Catch what users spill round a rotating cell carousel, and keep it off the optics beneath. The part must lift out by hand for rinsing and return to the same angle. Datum: the carousel's axis, heights from the deck's kerb.

The kerb surrounds a 156 mm mouth and has a 4.4 mm notch at the left. The carousel's plate is 150 mm across with its underside 2.5 mm below the kerb. Its pockets sweep a 63 mm radius and its feet end 44.5 mm down. It turns on a hub 24 mm across at the top, over which this part must lift.

A light beam crosses 29 mm down, parallel to the left-right axis and 10.3 mm behind it, through two 16 mm windows. A lens begins 68.3 mm to the right. A magnetic sensor below, with screw heads 49.7 mm down, must sense a magnet in the carousel.

Hold at least 100 ml with the carousel in place. Water, ethanol; 3,000 a year.

A deep tub with a rim, window seats and a collar is a moulding. Black PBT with 30% glass resists the liquids, swallows stray light and lets the sensor's magnet work through a 2 mm floor.

It hangs by a 160 mm rim on the kerb, and its underside is 48.5 mm down, 1.2 mm clear of the sensor's screws. Nothing touches the optics. A 4 mm key in the notch sets the angle.

The tub has a 67 mm outer radius and 2 mm walls, which clears the pockets by nearly 2 mm. Above it a shoulder slopes inwards close under the carousel's plate, so drips run down into the tub.

A collar lets the hub through with over 1 mm of room all round. It stands 10.5 mm above the floor: 124 cm² x 10.5 mm is 130 ml, or about 120 ml with the carousel in.

Each side has a flat with a round seat for its window. The openings start 0.2 mm above the collar's top. With the carousel in, 100 ml stands about 2 mm below them, but a full tub on a bench that slopes by half a degree wets the bond. The bond must therefore be watertight and resist ethanol.

CAD program (build123d, mm):

```python
"""Well. It hangs by its rim on the deck, clear of the optical bench, holds 130 ml and lifts out over the hub.

The origin is on the carousel's axis at the level of the table under the instrument, so the deck's kerb is at Z = 135. X points right, Y to the rear.
"""

from math import cos, radians, sin, tan
from build123d import *

ADD = Mode.ADD
CUT = Mode.SUBTRACT
UP = (Align.CENTER, Align.CENTER, Align.MIN)


def polar(r, angle, about=(0, 0)):
    return about[0] + r * cos(radians(angle)), about[1] + r * sin(radians(angle))


WALL = 3
MOUTH_R = 78
RIM_R = 80
DECK_Z = 134
BEAM_Z = 106
CELLS = 8
CELL_R = 53
CELL = polar(CELL_R, -90 / CELLS)  # skewed, so that the beam misses the hub and leaves between two cells
PLATTER_D = 24
WELL_R, WELL_Z, WELL_WALL, SHOULDER_Z, KERB_Z, RIM_Z, COLLAR_Z = 67, 86.5, 2, 131.3, DECK_Z + 1, DECK_Z + 2.5, 99
WINDOW_D = 16


def peg(points, d, root, tip, mode=ADD, draft=0.6):
    """Round bosses or cored holes, d across at the root and narrowing to the tip."""
    h = abs(tip - root)
    with Locations([Location((*p, root), (0 if tip > root else 180, 0, 0)) for p in points]):
        if draft:
            Cone(d / 2, d / 2 - h * tan(radians(draft)), h, align=UP, mode=mode)
        else:
            Cylinder(d / 2, h, align=UP, mode=mode)


def rod(d, z0, z1):
    peg([(0, 0)], d, z0, z1, draft=0)


def pull(sketch, root, tip, mode=ADD, draft=0.6):
    """Extrudes a plan from the height root, narrowing to the height tip."""
    face = sketch.face()
    solid = extrude(face if face.normal_at().Z > 0 else -face, abs(tip - root), taper=draft, mode=Mode.PRIVATE)
    add(Pos(Z=root) * (solid if tip > root else solid.mirror(Plane.XY)), mode=mode)


def outline(points, r=0):
    with BuildSketch() as s:
        Polygon(*points, align=None)
        if r:
            fillet(s.vertices(), r)
    return s.sketch


def rect(x0, x1, y0, y1, r=0):
    return outline([(x0, y0), (x1, y0), (x1, y1), (x0, y1)], r)


def seat(plane, d, through, depth=4, length=12):
    """A round seat with its floor on the plane, and the hole behind it."""
    with BuildPart() as p:
        rod(d, 0, length)
        rod(through, 0, -depth)
    return plane.location * p.part


WELL_SEATS = [Plane((s * (WELL_R - 1.1), -CELL[1], BEAM_Z), z_dir=(s, 0, 0)) for s in (-1, 1)]


def window_seat(plane, length=12):
    return seat(plane, WINDOW_D + 0.3, WINDOW_D - 2.4, 4, length)


def well_body(inset):
    """A tub with a flat for each window, and a sloping shoulder close under the carousel's rim."""
    r, neck = WELL_R - inset, 2 * (MOUTH_R - 0.2 - 0.8 * inset)
    shoulder = SHOULDER_Z - WELL_WALL + inset
    with BuildSketch() as s:
        Circle(r)
        add(rect(-r, r, 0, 22 - inset))
    with BuildPart() as p:
        pull(s.sketch, shoulder, WELL_Z + inset)
        peg([(0, 0)], neck, RIM_Z, shoulder)
        peg([(0, 0)], neck - 0.4, shoulder, shoulder - 2, draft=81)
    return p.part


with BuildPart() as p:
    add(well_body(0))
    rod(2 * RIM_R, RIM_Z, KERB_Z)
    pull(rect(-MOUTH_R - 0.8, 1 - MOUTH_R, -2, 2), KERB_Z, DECK_Z - WALL, draft=1)  # key
    add(well_body(WELL_WALL), mode=CUT)
    peg([(0, 0)], PLATTER_D + 7.2, WELL_Z, COLLAR_Z, draft=1)
    peg([(0, 0)], PLATTER_D + 3.2, WELL_Z, COLLAR_Z, CUT, 1)
    add([window_seat(s) for s in WELL_SEATS], mode=CUT)

result = p.part
```
